- Two of these hang the steering rack of an airport dolly behind its front axle beam.
- Datum: the beam's rear face and top. The beam is a steel tube, 50 mm wide, 70 mm high, with a 5 mm wall and corners rounded to a 10 mm outside radius.
- The rack's two mounting pads face up, 15 mm below the beam's top, and are 240 mm apart along the beam. Each is 40 mm wide and reaches from 64 to 136 mm behind the face.
- Each pad has two M10 threads, 76 and 124 mm behind the face. Bolts go in from above.
- The rack's axis lies 100 mm behind the face and 34 mm below the pads. It thrusts along the beam with 7 kN, 14 kN at peak.
- Road spray and shocks. 50 a year.

The thrust loads each shelf in two ways. Sideways it is 7,000 N at 100 mm. And because the rack hangs 40 mm below the plate's middle, it also tips: 14,000 × 40 / 240 = 2,330 N up on one shelf and down on the other.

The tipping sets the thickness. At a root 110 mm wide and 12 mm thick it gives 2,330 × 100 / 2,640 = 88 MPa, and the sideways bending adds 29 MPa. A 6 mm plate would go past the 355 MPa yield of S355.

The moment falls toward the tip, so the plate tapers from 110 to 56 mm over its 142 mm. That still covers the 40 mm pad.

It is laser-cut from S355 and welded to the beam. The root lies 3 to 15 mm below the beam's top, but the beam's face is flat only from 10 mm down. So only the root's lower 5 mm touch it, and above them a square edge would leave a gap that opens to 10 - √(10² - 7²) = 2.9 mm, and keep the weld out of it. So the root's upper edge has a bevel of 7 mm at 45°, ground after cutting, which the weld fills. A fillet weld closes the lower edge. The 11 mm holes let the rack find its own line before the bolts are tightened.

The part in CadQuery (millimetres):

```python
"""Rack shelf. y counts backward from the beam's middle, so the beam's rear face is at y = 25; z = 0 is the plate's middle, 9 below the beam's top."""

import cadquery as cq

CLEAR = {3: 3.4, 4: 4.5, 5: 5.5, 6: 6.6, 8: 9, 10: 11, 12: 13.5, 14: 15}  # clearance holes, ISO 273
FRONT_TUBE = (50, 70, 5)
RACK_Y = 125
SHELF_T = 12
SHELF_BOLT_Y = 24
ROOT_BEVEL = 7  # from the plate's top down to where the beam's face is flat

front = FRONT_TUBE[0] / 2
back = RACK_Y + SHELF_BOLT_Y + 18

shelf = (
    cq.Workplane("XY")
    .polyline([(55, front), (28, back), (-28, back), (-55, front)])
    .close()
    .extrude(SHELF_T / 2, both=True)
    .edges("|Z and >Y")
    .chamfer(6)
    .faces(">Z")
    .workplane(origin=(0, RACK_Y, 0))
    .pushPoints([(0, SHELF_BOLT_Y), (0, -SHELF_BOLT_Y)])
    .hole(CLEAR[10])
    .faces("<Y")
    .edges(">Z")
    .chamfer(ROOT_BEVEL)  # the weld fills it
)

result = shelf
```
